Air at 3 to 8 bar drives this piston forward 12 mm in an oval bore of 78 x 25 mm, until its front meets the bore's end, and two coil springs beside the axis return it. At the start of that stroke its rear is 1 mm from the stop on the cylinder cover, and its front may lie 11 mm ahead of its rear. The springs are 17.5 mm in diameter, sit at x ±26.5, and must then be 58 mm long; their far seats are 38 mm ahead of the piston's front, and each presses with up to 227 N. The cover has 20.6 mm recesses opposite them, 11.5 mm deep. A 13.94 mm rod on the axis pushes the load, held by an M5 screw from behind. Two 4 x 4 mm magnets at x ±9.6, 7.8 mm below the axis, must face forward for the position switches. The bore is hard-anodised aluminium with grease; 300 a year.

The springs set the shape. They need 58 mm but find only 38 mm ahead of the piston, so they have to reach 20 mm into it, and the piston is 11 mm thick. Two 20 mm cups therefore stand 11 mm out of the rear face and dip into the cover's recesses. Their 18 mm pockets leave 1 mm walls and a 2 mm floor.

It is milled from 6061-T6 plate and anodised. Everything that must run true is cut in the first set-up. An oval blank cannot be turned, and a casting would need the same cuts.

The body measures 77.7 x 24.7 mm, 0.15 mm clear of the bore all round. One groove, 3.2 mm wide, takes a rubber X-ring. A second, 2.6 mm wide, takes a PTFE strip that keeps aluminium off aluminium. A socket 3 mm deep centres the rod. The magnets sit 0.5 mm below the front face, so they never strike the bore's end.

CAD program (build123d, mm):

```python
"""Piston."""

from build123d import *

CLEARANCE = {2: 2.2, 2.5: 2.9, 4: 4.5, 5: 5.5, 6: 6.6, 8: 9}
LEAD = 0.5
SMALL_LEAD = 0.3
CABLE_X = 9.6
BORE_L = 78
BORE_H = 25
PISTON_T = 11
PISTON_PLAY = 0.3
PISTON_GROOVE_Y = 1.5
PISTON_GROOVE_W = 3.2
PISTON_GLAND = 2.35
BAND_Y = 6.3
BAND_GROOVE_W = 2.6
BAND_GLAND = 1.6
ROD_D = 14
ROD_SOCKET = 3
SPRING_X = 26.5
SPRING_POCKET_D = 18
CUP_D = 20
CUP_L = 11
CUP_FLOOR = 2
MAGNET_L = 4
MAGNET_Z = -7.8
MAGNET_HOLE = 4.1
MAGNET_SUNK = 0.5
DOWN = (Align.CENTER, Align.CENTER, Align.MAX)
UP = (Align.CENTER, Align.CENTER, Align.MIN)


def rear(y):
    """A plane that faces backward (-y), with the part's x and z."""
    return Plane.XZ.offset(-y)


def front(y):
    """A plane that faces forward (+y), with the part's -x and z."""
    return Plane((0, y, 0), (-1, 0, 0), (0, 1, 0))


def bore(d, depth, lead=0):
    """A hole into the work plane, with a lead-in chamfer."""
    Cylinder(d / 2, depth, align=DOWN, mode=Mode.SUBTRACT)
    if lead:
        Cone(d / 2, d / 2 + lead, lead, align=DOWN, mode=Mode.SUBTRACT)


def oval_groove(y, width, gland):
    """Round the piston; gland is from its floor to the bore."""
    with BuildSketch(rear(y), mode=Mode.PRIVATE) as groove:
        SlotOverall(BORE_L, BORE_H)
        SlotOverall(BORE_L - 2 * gland, BORE_H - 2 * gland, mode=Mode.SUBTRACT)
    extrude(groove.sketch, amount=-width, mode=Mode.SUBTRACT)


with BuildPart() as piston:
    with BuildSketch(rear(0)):
        SlotOverall(BORE_L - PISTON_PLAY, BORE_H - PISTON_PLAY)
    extrude(amount=-PISTON_T)
    chamfer([e for f in piston.faces().filter_by(Axis.Y) for e in f.edges()], SMALL_LEAD)
    oval_groove(PISTON_GROOVE_Y, PISTON_GROOVE_W, PISTON_GLAND)
    oval_groove(BAND_Y, BAND_GROOVE_W, BAND_GLAND)
    with Locations(rear(0)), Locations((-SPRING_X, 0), (SPRING_X, 0)):
        Cylinder(CUP_D / 2, CUP_L, align=UP)
    chamfer(piston.edges().filter_by(GeomType.CIRCLE).group_by(Axis.Y)[0], LEAD)
    with Locations(front(PISTON_T)):
        bore(ROD_D, ROD_SOCKET, SMALL_LEAD)
        Hole(CLEARANCE[5] / 2)
        with Locations((-SPRING_X, 0), (SPRING_X, 0)):
            bore(SPRING_POCKET_D, PISTON_T + CUP_L - CUP_FLOOR, SMALL_LEAD)
        with Locations((-CABLE_X, MAGNET_Z), (CABLE_X, MAGNET_Z)):
            bore(MAGNET_HOLE, MAGNET_L + MAGNET_SUNK)

result = piston.part
```
